- Holds 50 litres of pesticide or fertiliser under a spraying drone; 400 a year.
- Datum (x across, y rearward, z up): machine's centre, floor.
- Three hangers weld onto a level roof at z 630 by pads 112 by 70 mm, at (0, −106) and (±150, 88). The body is 8 mm above. Its nose and tail hang lower, to z 505, before and behind the tank: they leave free y ±166 at z 638, ±262 at z 546 and ±310 at z 505.
- Below, a radar bracket reaches z 369 at the centre. Leg tubes stand 400 mm out on the diagonals at z 500, and 365 at the roof.
- Pump plate: four weld-on bosses on an upright face at y 208, x ±76, z 456 and 512.
- Suction barb, 16 mm hole: (0, 112, 356), facing rearward.
- Filler neck, 84 mm hole: (274, 18, 637), leaning 18 degrees outward.
- Level gauge, 30 mm hole: (0, 80), reaching down to z 345. Drain, 25 mm hole, at the lowest point.
- Vented; 0.06 bar and about 1,100 N in all at 2 g.

HDPE stands up to the chemicals and welds to the fittings. At 400 a year a rotational mould is far cheaper than a blow mould, and it makes the hollow shape in one piece. The mould parts front and rear.

Height is short between body and radar, so the tank spreads sideways to about 640 mm, with its corners cut back from the legs. The floor lies at 376 mm, 7 mm above the radar bracket. Behind the bracket a sump drops to 330 mm. It gathers the last liquid at the suction port and drain, and gives the gauge its depth.

The wall is 3.8 mm. The flat roof carries the whole load, so two grooves, 5 mm deep, run along it between the pads as stiffeners. Edges are rounded generously, since powder fills sharp corners badly. Ports are cut after moulding, where a jig places them better than the mould would.

The part in build123d (millimetres):

```python
"""Tank."""

import math
from build123d import *

UP = (0, 0, 1)
DOWN = (0, 0, -1)
LEFT = (0, 1, 0)
RIGHT = (0, -1, 0)
PITCH = {3: 0.5, 4: 0.7, 5: 0.8, 6: 1, 8: 1.25, 10: 1.5, 12: 1.75, 16: 2}
SIDES = (1, -1)


def sin(angle):
    return math.sin(math.radians(angle))


def cos(angle):
    return math.cos(math.radians(angle))


def tan(angle):
    return math.tan(math.radians(angle))


def holes(d, depth, along, places, kind="drill"):
    """Rows of a hole table. kind: "drill", "ream" or "tap"; depth: of the full diameter, from the mouth."""
    return [dict(d=d, depth=depth, along=tuple(along), at=tuple(at), kind=kind) for at in places]


FLANKS = (0, 180)
TANK_TOP, TANK_BACK, TANK_WALL, TANK_RADII = 630, 208, 3.8, (26, 12)
TANK = {
    FLANKS: [(0, 376), (110, 376), (200, 400), (322, 470), (318, 566), (216, TANK_TOP), (0, TANK_TOP)],
    (270,): [(40, 376), (160, 402), (296, 512), (150, TANK_TOP)],
    (90,): [(100, 380), (TANK_BACK, 416), (TANK_BACK, 570), (158, TANK_TOP)],
    (215, 325): [(250, 402), (352, 500), (350, 540), (256, TANK_TOP)],
    (45, 135): [(270, 402), (358, 466), (356, 562), (256, TANK_TOP)],
}
SUMP_BACK, SUMP_Z, OUTLET_Z = 112, 330, 356
SUMP = {FLANKS: [(0, SUMP_Z), (36, SUMP_Z), (52, 410), (0, 410)], (90,): [(SUMP_BACK, SUMP_Z), (SUMP_BACK, 410)], (270,): [(-56, SUMP_Z), (-26, 410)]}
FILLER_AT = (280, 18, 656)
FILLER_TILT = 18
NECK_D = 104
NECK_L = 20
MOUTH_D = 84
GAUGE_AT = (0, 80)
DRAIN_AT = (0, 84, SUMP_Z)
DRAIN_D = 20


def drill(table):
    """Cuts the holes of a table; a tapped or reamed hole has its pilot and the drill's point under it."""
    for row in table:
        r, depth = row["d"] / 2, row["depth"]
        core, extra = pilot(row)
        steps = [(r, -1), (r, depth)] + ([(core / 2, depth), (core / 2, depth + extra)] if extra else [])
        tool = Solid.revolve(Face(Wire.make_polygon([(x, 0, z) for x, z in [(0, -1), *steps, (0, depth + extra + 0.3 * core)]])), 360, Axis.Z)
        add(Plane(row["at"], z_dir=row["along"]).location * tool, mode=Mode.SUBTRACT)


def pilot(row):
    """The drill of a hole, and how much deeper it goes than the tap or reamer."""
    if row["kind"] == "tap":
        return round(row["d"] - PITCH[row["d"]], 1), 2 * PITCH[row["d"]]
    return (round(row["d"] - 0.2, 1), 1) if row["kind"] == "ream" else (row["d"], 0)


def post(d, length, places, along=UP, draft=0, mode=Mode.ADD):
    """Round bosses, or with Mode.SUBTRACT round pockets, that narrow by the draft as they go."""
    for at in places:
        plane = Plane(at, z_dir=along)
        add(Solid.make_cone(d / 2, d / 2 - length * tan(draft), length, plane) if draft else Solid.make_cylinder(d / 2, length, plane), mode=mode)


def pad(w, l, h, at=(0, 0, 0), radius=0, draft=0, mode=Mode.ADD):
    """A block with upright round corners that stands on at; it hangs from it if h is negative."""
    with BuildSketch(Plane(at)) as plan:
        RectangleRounded(w, l, radius) if radius else Rectangle(w, l)
    extrude(plan.sketch, abs(h), dir=UP if h > 0 else DOWN, taper=draft, mode=mode)


def trimmed_block(outlines, inset):
    """A block trimmed by sloping facets, each moved inward by the inset."""
    with BuildPart() as block:
        pad(1000, 1000, 700, (0, 0, 250))
        done = set()
        for bearings, points in outlines.items():
            for bearing in bearings:
                for (r0, z0), (r1, z1) in zip(points, points[1:]):
                    way = Vector(cos(bearing), sin(bearing), 0)
                    normal = (way * (z1 - z0) + Vector(0, 0, r0 - r1)).normalized()
                    if z0 != z1 or z0 not in done:
                        split(bisect_by=Plane(way * r0 + Vector(0, 0, z0) - normal * inset, z_dir=normal), keep=Keep.BOTTOM)
                    if z0 == z1:
                        done.add(z0)
    return block.part


def faceted(outlines, radius, wall):
    """A trimmed block with all its edges round; wall moves its whole skin inward."""
    with BuildPart() as body:
        add(trimmed_block(outlines, radius))
        offset(amount=radius - wall, kind=Kind.ARC)
    return body.part


FILLER_SEAT = Pos(FILLER_AT) * Rot(0, FILLER_TILT, 0)


def tank_body(wall):
    with BuildPart() as neck:
        post(NECK_D - 2 * wall, 80, [(0, 0, -NECK_L - wall)], DOWN)
        fillet(neck.edges().sort_by(Axis.Z)[-1], 6.5 - wall)
    with BuildPart() as body:
        add(faceted(TANK, TANK_RADII[0], wall))
        for lobe in (faceted(SUMP, TANK_RADII[1], wall), FILLER_SEAT * neck.part):
            add(lobe)
            fillet(body.edges(Select.NEW), 6 + wall)
        post(2 * (30 + wall), 500, [(s * 75, -250, TANK_TOP + 25) for s in SIDES], LEFT, mode=Mode.SUBTRACT)  # two beads stiffen the roof
    return body.part


TANK_HOLES = (holes(16, 6, RIGHT, [(0, SUMP_BACK, OUTLET_Z)]) + holes(30, 6, DOWN, [(*GAUGE_AT, TANK_TOP)]) + holes(DRAIN_D + 5, 6, UP, [DRAIN_AT])
              + holes(MOUTH_D, 6, -Plane(FILLER_SEAT).z_dir, [Plane(FILLER_SEAT).offset(-NECK_L).origin]))

with BuildPart() as tank:
    add(tank_body(0))
    add(tank_body(TANK_WALL), mode=Mode.SUBTRACT)
    drill(TANK_HOLES)

result = tank.part
```
